In a magnetic fluid seal, rings of fluid are held by magnetism between a turning shaft and fixed pole pieces. This seal closes the innermost shaft of a vacuum robot; one pole piece sits on each side of its magnet.

- Shaft: magnetic steel, ground to 14.98 mm, turning to and fro in the pole piece at up to 480° a second when both arms move. It must never touch the pole piece.
- Magnet: a ring 21 mm outside, 16 mm bore, 4 mm thick, magnetised along the axis.
- Carrier: a sleeve with a 21 mm bore, in which the pole pieces are bonded gas-tight.
- Length from the magnet's face: 7 mm to the sleeve's lip on one side, 8 mm to a ball bearing on the other. Both pole pieces should be the same.
- The pair holds 1 bar against 1e-6 mbar, with a reserve.
- Bakes at 80 °C, traces of process gas.
- 300 a year.

The pole piece has to lead flux from the magnet to the shaft and crowd it into narrow lines, where the fluid then stays. 17-4PH is magnetic and doesn't rust, and it turns well enough for fine grooves.

Four grooves in the bore, 1.1 mm wide and 0.8 mm deep, leave five tips, the last 0.6 mm wide and the others 0.5 mm. Each tip holds its own ring of fluid, and the pressure is shared among them. I expect a pair to hold about 2 bar, which is still to be tested.

The tips' bore is 15.1 mm, so the gap to the shaft is (15.1 - 14.98)/2 = 0.06 mm. A wider gap would weaken the field; a closer one would risk contact. Bore and outside are therefore held to tight fits and to 0.02 mm of each other.

The outside is 20.96 mm, with 0.02 mm a side for the bond. At 7 mm long the ring fits under the sleeve's lip, and on the other side it stays 1 mm off the bearing.

CAD program (FreeCAD, mm):

```python
"""Inner pole ring."""

import FreeCAD as App
import Part
from FreeCAD import Vector

POLE_H = 8
POLE_RELIEF = 1
POLE_GAP = 0.05
SLEEVE_T = 1.5
POLE_TIPS = 5
POLE_TIP_W = 0.5
POLE_PITCH = 1.6
POLE_TIP_H = 0.8
INNER_SEAL = (15, 24)
SHAFT_PLAY = 0.02  # a shaft is so much under the bores on it


def turned(profile):
    """Revolves (diameter, height) about z."""
    points = [Vector(d / 2, 0, z) for d, z in profile]
    section = Part.Face(Part.makePolygon(points + points[:1]))
    return section.revolve(Vector(0, 0, 0), Vector(0, 0, 1), 360)


def disc(d, z0, z1):
    return Part.makeCylinder(d / 2, z1 - z0, Vector(0, 0, z0))


def sleeve_bore(seal):
    return seal[1] - 2 * SLEEVE_T


def pole_tips(ring, tip):
    """From the magnet at z = 0. Each tip holds a ring of magnetic fluid."""
    for k in range(POLE_TIPS - 1):
        ring = ring.cut(disc(tip + 2 * POLE_TIP_H, k * POLE_PITCH + POLE_TIP_W, (k + 1) * POLE_PITCH))
    return ring


seal = INNER_SEAL

tip, outside, top = seal[0] + 2 * POLE_GAP, sleeve_bore(seal) - 2 * SHAFT_PLAY, POLE_H - POLE_RELIEF
ring = turned([(tip, 0), (tip, top), (outside - 0.4, top), (outside, top - 0.2), (outside, 0.3), (outside - 0.6, 0)])
ring = pole_tips(ring, tip)

result = ring
Part.show(result)
```
